- Sets the strip width on a tile cutter and carries a swivelling angle arm. Datum: its zero mark, on the centreline of the groove it slides in; heights are from the groove's floor.
- Groove: across the cutter, 146 mm long and centred on the cut, 3.5 mm deep, 31.9 mm wide at the floor, sides opening 1.5 degrees.
- Two M6 clamp screws with 12 mm washers stand in the groove, 52 mm to each side of the cut. Over 153 mm the one on the side away from the zero mark is taken out, and the other clamps alone.
- A 5 mm stud, 3 mm high, stands 4 mm from the cut, on the zero mark's side. It should end the travel at 210 mm.
- Range: 50 to 210 mm, read in millimetres and inches.
- Angle arm: its underside is 2 mm up. It has a 5.8 mm peg, 3 mm long, 97 mm behind the datum and 18 mm outward. An M6 screw clamps it, 103.5 mm behind and 42 mm outward.
- The tile's bed is 1.5 mm below the groove's floor. The base's side is 80 mm from the cut; anything that reaches below the bed must stay outside it.
- Wet grit. 20,000 a year.

A bar, an offset plate, a threaded boss and two scales in one piece call for a die casting. A380 gives all of them, ticks included, and leaves only the peg's hole to drill to 6 mm and the boss to drill and tap.

The bar is 32 mm wide at the top and drafted 1.5 degrees like the groove, so it runs with about 0.1 mm a side over the full depth. At 5.5 mm thick it stands 2 mm proud, and the washers clamp the bar and not the groove's walls. Its slot is 7 mm wide at the top. The slot's end meets the stud at 210 mm, with 78 mm of bar still in the groove.

A leg leads rearwards to a plate 3 mm thick, whose top is 2 mm up and whose underside clears the tile's bed by 0.5 mm. A rib 5 mm wide stiffens the leg and runs to the clamp's boss. The boss is 14 mm long, for a good length of M6 thread in aluminium.

Ticks are 2 mm apart on one side and 1/8 inch on the other. Bare, they would have to be counted off from the zero mark, 21 long ones for 210 mm, so figures 3 mm high stand at every 10 mm and every inch. They lie between the long ticks and the washers' track, 0.5 mm from each, and read from the front. They are cast 0.3 mm deep like the ticks, in straight strokes 0.5 mm wide.

The part in FreeCAD (millimetres):

```python
"""Ruler."""

import math
import FreeCAD as App
import Part
from FreeCAD import Vector

DRAFT, CORE_DRAFT = 1.5, 3
RULER_W = 32
RULER_T = 5.5
RULER_Y = (-31, 215)
RULER_SLOT = (-19, 205)
RULER_SLOT_W = 7
WIDEST = 210
LEG_X, LEG_Y, LEG_T, PLATE_Z, PLATE_T = -58, (-52, -23), 3.5, 2, 3
KEEL_W, KEEL_Z, ROOT_W, ROOT_Y = 5, -9, 26, (-47, -29)  # rib and root under the leg
SWIVEL = (-97, -18)
CLAMP_R = 25
CLAMP_ANGLE = 255
INDEX_ANGLE = 263
CLAMP_BOSS = 14
HEAD_R = 38
HORN_Y = -16
PEG_HOLE = 6
TICK_W = 0.5
TICK_DEPTH = 0.3
TICK_L = (3, 5.5)
SCALES = [(-1, 2, 5), (1, 25.4 / 8, 4)]  # side, pitch, from one long tick to the next
FIGURES = [(-1, 10, 10), (1, 25.4, 1)]  # side, from one figure to the next in mm, and in the scale's own unit
FIGURE_X, FIGURE_W, FIGURE_H, FIGURE_PITCH = 8, 1.8, 3, 2.4  # between the washers' track and the long ticks
STROKES = [  # place across and up from a digit's middle, and the digits that have it; those at 0 across lie flat
    (0, 1, "02356789"), (0, 0, "2345689"), (0, -1, "0235689"),
    (-1, 0.5, "045689"), (1, 0.5, "01234789"), (-1, -0.5, "0268"), (1, -0.5, "013456789")]

ORIGIN = Vector(0, 0, 0)
X_AXIS = Vector(1, 0, 0)
Z_AXIS = Vector(0, 0, 1)


def polar(r, angle, about=(0, 0)):
    a = math.radians(angle)
    return (about[0] + r * math.cos(a), about[1] + r * math.sin(a))


CLAMP = polar(CLAMP_R, CLAMP_ANGLE, SWIVEL)


def drafted_block(xs, ys, depth, draft_x, draft_y):
    """Block down from the ruler's top, its sides drafted across x and across y."""
    dx = depth * math.tan(math.radians(draft_x))
    dy = depth * math.tan(math.radians(draft_y))
    # a wedge tapers along its y, so it is made lying down
    wedge = Part.makeWedge(
        xs[0] + dx, RULER_T - depth, dy - ys[1], -ys[1], xs[0],
        xs[1] - dx, RULER_T, -ys[0] - dy, -ys[0], xs[1])
    return wedge.rotated(ORIGIN, X_AXIS, 90)


def drafted_round(x, y, r, depth, draft, start, sweep):
    """Sector of a cone down from the ruler's top, r at the top."""
    r_bottom = r - depth * math.tan(math.radians(draft))
    cone = Part.makeCone(r_bottom, r, depth, Vector(x, y, RULER_T - depth), Z_AXIS, sweep)
    return cone.rotated(Vector(x, y, 0), Z_AXIS, start)


def drafted_slot(xs, r, depth, draft):
    """Round-ended bar along the x axis, between the centres of its ends."""
    return drafted_block(xs, (-r, r), depth, 0, draft).multiFuse([
        drafted_round(xs[0], 0, r, depth, draft, 90, 180),
        drafted_round(xs[1], 0, r, depth, draft, -90, 180),
    ]).removeSplitter()


def prism(points, z, height):
    """Upright prism on a closed outline."""
    corners = [Vector(x, y, z) for x, y in points]
    return Part.Face(Part.makePolygon(corners + corners[:1])).extrude(Vector(0, 0, height))


def upright_edges(shape, y):
    return [
        e for e in shape.Edges
        if all(abs(v.Y - y) < 1e-3 for v in e.Vertexes)
        and abs(e.tangentAt(e.FirstParameter).z) > 0.9
    ]


def engrave(body, points, length, width):
    """Cut rectangles centred on the points into the ruler's top."""
    boxes = [
        Part.makeBox(length, width, TICK_DEPTH, Vector(x - length / 2, y - width / 2, RULER_T - TICK_DEPTH))
        for x, y in points
    ]
    return body.cut(Part.makeCompound(boxes))


def plate_step():
    """The room over the ruler's lowered plate."""
    x = LEG_X + 0.3
    lean = RULER_T * math.tan(math.radians(DRAFT))
    corners = [
        Vector(x, -RULER_Y[1], PLATE_Z),
        Vector(x + lean, -RULER_Y[1], PLATE_Z + RULER_T),
        Vector(x - 4 * HEAD_R, -RULER_Y[1], PLATE_Z + RULER_T),
        Vector(x - 4 * HEAD_R, -RULER_Y[1], PLATE_Z),
    ]
    return Part.Face(Part.makePolygon(corners + corners[:1])).extrude(Vector(0, 2 * RULER_Y[1], 0))


def ruler_casting():
    """The origin lies under the slot, at the scales' zero."""
    ruler = drafted_block((-RULER_W / 2, RULER_W / 2), RULER_Y, RULER_T, DRAFT, DRAFT)
    for x1, depth in ((RULER_W / 2, LEG_T), (LEG_X + 5, RULER_T - PLATE_Z + PLATE_T)):  # leg and riser
        ruler = ruler.fuse(drafted_block((LEG_X, x1), LEG_Y, depth, DRAFT, DRAFT))

    root_r = 2
    root_depth = RULER_T + 0.5
    x0, x1 = -ROOT_W / 2 + root_r, ROOT_W / 2 - root_r
    y0, y1 = ROOT_Y[0] + root_r, ROOT_Y[1] - root_r
    root = drafted_block((x0, x1), ROOT_Y, root_depth, 0, DRAFT).multiFuse(
        [drafted_block((-ROOT_W / 2, ROOT_W / 2), (y0, y1), root_depth, DRAFT, 0)]
        + [drafted_round(x, y, root_r, root_depth, DRAFT, start, 90)
           for x, y, start in ((x1, y1, 0), (x0, y1, 90), (x0, y0, 180), (x1, y0, 270))]
    ).removeSplitter()
    keel = drafted_slot((CLAMP[0], RULER_W / 4), KEEL_W / 2, RULER_T - KEEL_Z, 2)
    keel = keel.translated(Vector(0, CLAMP[1], 0))
    ruler = ruler.fuse(root).fuse(keel).removeSplitter().cut(plate_step())

    x, y = SWIVEL
    plate = prism(
        [(x - 9, y + 9), (x - 9, y - 45), (x + 8, y - 46), (LEG_X + 1, LEG_Y[0] + 0.2), (LEG_X + 1, y + HORN_Y),
         (x + 11, y + HORN_Y), (x + 11, y + 9)],
        PLATE_Z, -PLATE_T)
    plate = plate.makeFillet(8, upright_edges(plate, y + 9))
    plate = plate.makeFillet(40, upright_edges(plate, y - 46))
    boss = Part.makeCone(
        7 - CLAMP_BOSS * math.tan(math.radians(2)), 7, CLAMP_BOSS,
        Vector(CLAMP[0], CLAMP[1], PLATE_Z - CLAMP_BOSS))
    # pointer for the degrees
    tip = polar(HEAD_R + 4, INDEX_ANGLE, SWIVEL)
    pointer = prism([polar(3, INDEX_ANGLE + 180 + a, tip) for a in (0, 120, 240)], PLATE_Z, 1)
    slot = drafted_slot(RULER_SLOT, RULER_SLOT_W / 2, RULER_T, -CORE_DRAFT).rotated(ORIGIN, Z_AXIS, 90)
    ruler = ruler.fuse(plate).fuse(boss).fuse(pointer).removeSplitter().cut(slot)

    # 2 mm ticks behind, 1/8 inch ticks in front
    for is_long, length in enumerate(TICK_L):
        points = [
            (side * (RULER_W - length - 1) / 2, n * pitch)
            for side, pitch, long in SCALES
            for n in range(int(WIDEST / pitch) + 1)
            if (n % long == 0) == is_long
        ]
        ruler = engrave(ruler, points, length, TICK_W)

    # figures, upright when read from the front
    for across, up, digits in STROKES:
        points = [
            (side * FIGURE_X - up * (FIGURE_H - TICK_W) / 2,
             n * pitch + (i - (len(str(n * unit)) - 1) / 2) * FIGURE_PITCH + across * (FIGURE_W - TICK_W) / 2)
            for side, pitch, unit in FIGURES
            for n in range(int(WIDEST / pitch) + 1)
            for i, digit in enumerate(str(n * unit))
            if digit in digits
        ]
        size = ((FIGURE_H + TICK_W) / 2, TICK_W) if across else (TICK_W, FIGURE_W)
        ruler = engrave(ruler, points, *size)
    return ruler


result = ruler_casting()
for (x, y), diameter in ((CLAMP, 6), (SWIVEL, PEG_HOLE)):  # M6, peg
    result = result.cut(Part.makeCylinder(diameter / 2, 2 * CLAMP_BOSS, Vector(x, y, RULER_T), Vector(0, 0, -1)))
result = result.removeSplitter()
Part.show(result)
```
